Design the support for a battery module's upright 300 × 110 mm power board, which must also lead up to 15 W from the board into the steel floor; we need 3,000 a year. Taking x from the case's centre line, height from the floor's top face and distance forward from the cell clamping plate's front face, the board's rear face is 9 mm forward, with M3 fixing points at (x, height) (−144, 19.8), (−144, 117.8), (0, 19.8), (0, 117.8), (144, 117.8), (120, 19.8), (120, 68.8), (−56, 30.8), (−56, 54.8) and (±98, 104.8), and a 60 × 52 mm thermal pad, 3.5 mm thick as fitted, centred at (−56, 42.8). M4 floor studs stand 26 mm forward at x = ±40 and ±120, the plate's 134.2 mm high top edge has M4 threads 5 mm behind its front face at x = ±150, and the plate bows forward by up to 2.6 mm at mid-width as the cells age, while cable lugs are tightened on the board.

One bent sheet can be both bracket and heat path. I choose 5052-H32 aluminium, 2.5 mm thick: it conducts more than twice as well as mild steel and bends at a 2.5 mm inside radius. Spread over the full 320 mm width, 15 W × 0.043 m / (138 W/mK × 0.0008 m²) costs 6 K; the real drop is higher, as the heat enters over only 60 mm.

Board, pad and sheet thickness put the sheet's back 3 mm ahead of the clamping plate, so 0.4 mm remains at full bow. The foot therefore turns forward, 30 mm deep, over the floor studs.

Two 20 mm ears reach back onto the plate's top edge near its ends, where it bows least. They steady the sheet while lugs are tightened. Their holes begin 2.75 mm from the bend, so they are drilled after bending to stay round.

Eleven 4.2 mm holes take pressed-in standoffs that finish flush behind, keeping the 3 mm gap clear.

The model, in FreeCAD:

```python
"""Heat spreader. It carries the BMS clear of the clamping plate, and leads the MOSFETs' heat into the floor. Two ears steady it at the plate's ends.
Its origin is on the case's centre line and the floor's top face, at the sheet's back, 3 mm ahead of the clamping plate's front face; y runs back towards the plate."""

import FreeCAD as App
import Part
from FreeCAD import Vector

SKIN = 1.2
CLEAR = {3: 3.4, 4: 4.5, 5: 5.5, 6: 6.6}
CLINCH = {3: (4.2, 6.3, 1.5), 4: (5.4, 7.9, 2), 6: (8.7, 11, 4)}  # shank, body, height
FILM = 0.5
CAN_H = 129.7
STACK_FRONT = 120
CELL_Z = SKIN + FILM
CAN_TOP = CELL_Z + CAN_H
CARRIER_WALL = 2
DECK_Z = CAN_TOP + CARRIER_WALL
SPONGE_FITTED = 2
BAR_Z = DECK_Z + SPONGE_FITTED
PRESS_PLATE = 20
BEAD = 10
SPREADER, SPREADER_X, SPREADER_H, SPREADER_EAR, SPREADER_FOOT = 2.5, 160, 126, 20, 30
BOW_ROOM = 3
SPREADER_Y, EAR_X = STACK_FRONT - PRESS_PLATE - BOW_ROOM, SPREADER_X - SPREADER_EAR / 2
FLOOR_STUDS = [(k * 80, SPREADER_Y - 23) for k in (-1.5, -0.5, 0.5, 1.5)]
BMS_Z = 70
POWER_Y = -26
BANKS_X = -56
PAD_SCREWS = (-12, 12)
BMS_SCREWS = [(x, y) for x in (-144, 0) for y in (-49, 49)] + [(144, 49), (120, 0), (120, -49)] + [(BANKS_X, POWER_Y + y) for y in PAD_SCREWS]
BMS_MOUNTS = [(s * 98, 36) for s in (-1, 1)]
BMS_HOLES = BMS_SCREWS + BMS_MOUNTS
SIDES = (-1, 1)


def section(x, points, t):
    """Sheet of thickness t along a centre line with one square corner, bent at an inside radius of t."""
    a, p, b = [Vector(x, y, z) for y, z in points]
    u, v = (a - p).normalize(), (b - p).normalize()
    centre = p + (u + v) * (1.5 * t)
    middle = (u + v).normalize()
    outer, inner = 2 * t, t
    edges = [
        Part.makeLine(a - v * (t / 2), centre - v * outer),
        Part.Arc(centre - v * outer, centre - middle * outer, centre - u * outer).toShape(),
        Part.makeLine(centre - u * outer, b - u * (t / 2)),
        Part.makeLine(b - u * (t / 2), b + u * (t / 2)),
        Part.makeLine(b + u * (t / 2), centre - u * inner),
        Part.Arc(centre - u * inner, centre - middle * inner, centre - v * inner).toShape(),
        Part.makeLine(centre - v * inner, a + v * (t / 2)),
        Part.makeLine(a + v * (t / 2), a - v * (t / 2)),
    ]
    return Part.Face(Part.Wire(edges))


t = SPREADER
top = BAR_Z - SKIN + t / 2

sheet = section(-SPREADER_X, [(-SPREADER_FOOT, t / 2), (-t / 2, t / 2), (-t / 2, SPREADER_H)], t).extrude(Vector(2 * SPREADER_X, 0, 0))
ears = [
    section(s * EAR_X - SPREADER_EAR / 2, [(-t / 2, SPREADER_H), (-t / 2, top), (BOW_ROOM + BEAD + 1, top)], t).extrude(Vector(SPREADER_EAR, 0, 0))
    for s in SIDES
]
spreader = sheet.multiFuse(ears).removeSplitter()

holes = [Part.makeCylinder(CLEAR[5] / 2, t, Vector(x, y - SPREADER_Y, 0)) for x, y in FLOOR_STUDS]
holes += [Part.makeCylinder(CLEAR[5] / 2, t, Vector(s * EAR_X, BOW_ROOM + BEAD / 2, top - t / 2)) for s in SIDES]
holes += [Part.makeCylinder(CLINCH[3][0] / 2, t, Vector(x, 0, BMS_Z - SKIN + y), Vector(0, -1, 0)) for x, y in BMS_HOLES]

result = spreader.cut(holes)
Part.show(result)
```
